- First gear of a toy car's drive, on the shaft of a 12,000 rpm micro motor.
- Datum: the motor's front face, distances along its shaft.
- Shaft: plain, 0.8 mm, ending at 7.2 mm.
- A loose gear on the same shaft ends at 4.0 mm and needs 0.2 mm of float before it meets this part.
- Mating gear: PA6, 27 teeth, module 0.4, 20°, profile shift −0.4, tip diameter 11.45 mm. Its axis is 7 mm away and its teeth lie between 4.9 and 6.7 mm, float included. It must turn 3.375 times slower.
- Torque: 0.075 mN m at stall; about 1.1 mN m if a child forces the car's wheels while the rotor is jammed.
- Runs dry. 200,000 a year.

A ratio of 3.375 against 27 teeth means 8 teeth. Acetal runs dry against PA6, and moulding forms teeth and bore together, so they stay concentric.

The profile shift of +0.4 thickens these few teeth and keeps the 7 mm centres. The tip is 4.25 mm, and the teeth cover 4.5 to 7.3 mm, so the mate stays in mesh at any float.

The bore is blind and 3.0 mm deep. Pressed on until the shaft meets its floor, the part ends at 4.2 mm without a gauge. Three lands, 0.3 mm wide and 0.06 mm tight, grip the plain shaft; 1.1 mN m needs 1.1 / 0.4 = 2.8 N of friction there. The flutes between them leave 0.7 mm of wall under the tooth roots.

A smooth 2.2 mm nose, inside the roots, meets the loose gear. The closed end has a 4.4 mm cap, where the gate can sit because nothing rubs on it.

The model, in CadQuery:

```python
"""Pinion. z = 0 is its closed end, 8.1 mm from the motor's front face, and z rises toward the motor.

Names that end in _Y are places along the shaft, measured from the car's middle; the motor's front face is at MOTOR_Y.
"""

import math
import cadquery as cq

LAND_TIGHT, FLUTE_RELIEF = 0.06, 0.1  # interference on the diameter, on three narrow lands between flutes: their width and length set the grip
LEAD_IN = 0.3
MOTOR_Y = 5.5
SHAFT_D = 0.8
SHAFT_L = 7.2
MODULE = 0.4
PINION_TEETH = 8
GEAR_TEETH = 27
SHIFT = 0.4
PRESSURE_ANGLE = 20
PINION_TIP_D, GEAR_TIP_D, TIP_CLEARANCE = 4.25, 11.45, 0.12  # contact ratio 1.25; 1.1 when play and scatter part the gears by 0.16
CENTRES = MODULE * (PINION_TEETH + GEAR_TEETH) / 2
GEAR_W = 1
OUTPUT_W = 1.2
GEAR_FLOAT = 0.2
OUTPUT_GAP = 0.9
THRUST_D, THRUST_H = 2.2, 0.3  # a smooth nose inside the teeth's roots is all that runs against the next wheel's face
OUTPUT_GEAR_Y = MOTOR_Y + OUTPUT_GAP + OUTPUT_W  # outer face of the output gear, which sits on the car's axle; the next line gives that of the loose gear on the motor's shaft
SECOND_GEAR_Y = OUTPUT_GEAR_Y + OUTPUT_GAP + GEAR_W
PINION_Y = SECOND_GEAR_Y + GEAR_FLOAT
PINION_L, PINION_CAP_D, PINION_CAP_L, PINION_LAND_W = 3.9, 4.4, 0.8, 0.3
PINION_BORE_L = MOTOR_Y + SHAFT_L - PINION_Y  # blind: it is pressed on until the shaft's end meets its floor


def polar(radius, degrees):
    return radius * math.cos(math.radians(degrees)), radius * math.sin(math.radians(degrees))


def fluted(shaft, land, length):
    """A bore that grips a plain shaft on three lands of this width."""
    lands = cq.Workplane("XY").polarArray(shaft / 2, 0, 360, 3).rect(shaft / 2, land).extrude(length)
    core = cq.Workplane("XY").circle((shaft - LAND_TIGHT) / 2).extrude(length)
    return cq.Workplane("XY").circle((shaft + FLUTE_RELIEF) / 2).extrude(length).cut(lands).union(core)


def lead_in(bore, mouth, way):
    """A cone that opens a bore at the height `mouth`; the bore runs up from there (way 1) or down (-1)."""
    cone = cq.Solid.makeCone(
        bore / 2 + LEAD_IN / 2,
        bore / 2 - LEAD_IN / 3,
        1.5 * LEAD_IN,
        pnt=cq.Vector(0, 0, mouth),
        dir=cq.Vector(0, 0, way),
    )
    return cq.Workplane(obj=cone)


def toothed(teeth, shift, tip_d, mate_tip_d, thinned):
    """Involute spur outline with a tooth on +x; its round roots clear the mate's tips, and its teeth are `thinned` for backlash."""
    pitch_r, pressure = MODULE * teeth / 2, math.radians(PRESSURE_ANGLE)
    base_r, root_r, tip_r = pitch_r * math.cos(pressure), CENTRES - mate_tip_d / 2 - TIP_CLEARANCE, tip_d / 2
    flank_r = (2 * base_r + tip_r) / 3
    thickness = MODULE * (math.pi / 2 + 2 * shift * math.tan(pressure)) - thinned

    def half_angle(radius):
        angle = math.acos(min(base_r / radius, 1))
        return math.degrees(thickness / 2 / pitch_r + math.tan(pressure) - pressure - math.tan(angle) + angle)

    foot, flank, tip = half_angle(base_r), half_angle(flank_r), half_angle(tip_r)
    outline = cq.Workplane("XY").moveTo(*polar(base_r, -foot))
    for k in range(teeth):
        middle = k * 360 / teeth
        outline = (
            outline
            .threePointArc(polar(flank_r, middle - flank), polar(tip_r, middle - tip))
            .threePointArc(polar(tip_r, middle), polar(tip_r, middle + tip))
            .threePointArc(polar(flank_r, middle + flank), polar(base_r, middle + foot))
            .threePointArc(polar(root_r, middle + 180 / teeth), polar(base_r, middle + 360 / teeth - foot))
        )
    return outline.close()


def pinion_outline():
    return toothed(PINION_TEETH, SHIFT, PINION_TIP_D, GEAR_TIP_D, 0)


def make_pinion():
    return (
        pinion_outline().extrude(PINION_L - THRUST_H)
        .union(cq.Workplane("XY").circle(THRUST_D / 2).extrude(PINION_L))
        .union(cq.Workplane("XY").circle(PINION_CAP_D / 2).extrude(PINION_CAP_L))
        .cut(fluted(SHAFT_D, PINION_LAND_W, PINION_BORE_L).translate((0, 0, PINION_L - PINION_BORE_L)))
        .cut(lead_in(SHAFT_D, PINION_L, -1))
    )


result = make_pinion()
```
